A drone's radio receiver has a T-shaped antenna that should lie straight across the tail, behind the frame.

What it meets, in mm from the midpoint between two tail standoffs, at deck level:
- Standoffs at 10.5 to either side, 6 across and knurled over their lowest 6.5. The holder is pushed down them onto the deck by hand.
- The deck ends 4.2 behind the standoffs' axes.
- Another antenna holder begins 16 above the deck.
- Antenna arms 4.5 over their sleeves, held once on each side. The middle 25 stays free for the stem and its lead.
- Folded frame arms lie beyond 25 to either side.

The antenna weighs a few grams, so flight loads are negligible; it must survive tumbles in grass and rain. Screws are not wanted. The order is 2,000 a year, from a shop without 3D printers that can pay for one small dedicated tool.

Knocks matter more than flight loads here, so I choose TPU, injection moulded because the shop cannot print. Two collars, 3.3 mm high with 5.6 mm bores, stretch over the 6 mm knurls and hold without screws. A bar joins them.

From each collar a prong runs back past the end of the deck and turns down into an eye. The eyes' axis lies 14.9 mm behind the standoffs and 0.9 mm below the deck's surface, clear of the deck's end. Their 4.8 mm holes are in line across the tail, so the 4.5 mm sleeves slide through. The eyes stand between 14.3 and 20 mm from the centre line. That leaves over 28 mm free for the stem and stays inside the folded arms.

The cross holes cannot be drawn with the main opening of the mould, so two slides core them. The parting steps down behind the eyes, and the upright walls have 1° of draft, save in the collars' bores. Those are straight, since soft TPU strips off a core pin only 3.3 mm long.

The part in build123d (millimetres):

```python
"""Receiver antenna mount. Two collars on a bar, and two prongs whose eyes carry the receiver's T antenna."""

import math
from build123d import *

TAIL_POST = (-91.5, 10.5)
DRAFT = 1  # moulded, since the shop prints no TPU
COLLAR_D, COLLAR_BORE = 8.3, 5.6  # stretched over the knurl
RECEIVER_H, PRONG_T = 3.3, 2.3
BAR_BACK, BAR_FRONT, BAR_HALF, PRONG_HEEL = 0.5, 3.3, 5, (-2.5, 7.5)
EYE_FRONT, EYE_BACK, EYE_IN, EYE_OUT = 9.7, 16.8, 14.3, 20
EYE_H, EYE_RAKE, EYE_R = 8.4, 3.2, 1.2
EYE_HOLE = 4.8  # takes the receiver's T antenna


def right(points):
    """The same points on the other side of the centre line, in reverse order."""
    return [(x, -y, *rest) for x, y, *rest in reversed(points)]


def pair(point):
    return [point, *right([point])]


def profile(corners):
    """A face through corners (x, y, radius)."""
    with BuildSketch() as sketch:
        Polygon(*[(x, y) for x, y, _ in corners], align=None)
        for x, y, radius in corners:
            if radius:
                fillet(sketch.vertices().sort_by_distance((x, y, 0))[0], radius)
    face = sketch.face()
    return face if face.normal_at().Z > 0 else -face


EYE_CENTRE = (-(EYE_FRONT + EYE_BACK + EYE_RAKE) / 2, RECEIVER_H - EYE_H / 2)
COLLARS = pair((0, TAIL_POST[1]))


def on_collar(towards):
    """Where a line from that point touches the outside of the left collar."""
    back, aside = -towards[0], towards[1] - TAIL_POST[1]
    turn = math.asin(COLLAR_D / 2 / math.hypot(back, aside)) - math.atan2(aside, back)
    return -COLLAR_D / 2 * math.sin(turn), TAIL_POST[1] + COLLAR_D / 2 * math.cos(turn)


back, foot, elbow = -EYE_BACK - EYE_RAKE, RECEIVER_H - EYE_H, (-EYE_FRONT, EYE_OUT)
plan = [(BAR_FRONT, TAIL_POST[1]), on_collar(elbow), elbow, (back, EYE_OUT), (back, EYE_IN), (-EYE_FRONT, EYE_IN), PRONG_HEEL, (BAR_BACK, BAR_HALF)]
side = [(COLLAR_D, 0, 0), (COLLAR_D, RECEIVER_H, 0), (-EYE_BACK, RECEIVER_H, 0), (back, foot, EYE_R), (-EYE_FRONT - EYE_RAKE, foot, EYE_R),
        (-EYE_FRONT - EYE_RAKE * PRONG_T / EYE_H, RECEIVER_H - PRONG_T, EYE_R), (-COLLAR_D / 2, 0, 0)]
with BuildPart() as mount:
    with BuildSketch(Plane.XY.offset(RECEIVER_H)):
        Polygon(*plan, *right(plan), align=None)
        with Locations(*COLLARS):
            Circle(COLLAR_D / 2)
    extrude(amount=-EYE_H)
    draft(mount.faces().filter_by(Plane.XY, reverse=True), Plane.XY.offset(RECEIVER_H), -DRAFT)
    with BuildSketch(Plane.XZ):
        add(profile(side))
        with Locations(EYE_CENTRE):
            Circle(EYE_HOLE / 2, mode=Mode.SUBTRACT)
    extrude(amount=EYE_OUT + 1, both=True, mode=Mode.INTERSECT)
    with Locations(*COLLARS):
        Hole(COLLAR_BORE / 2)

result = mount.part
```
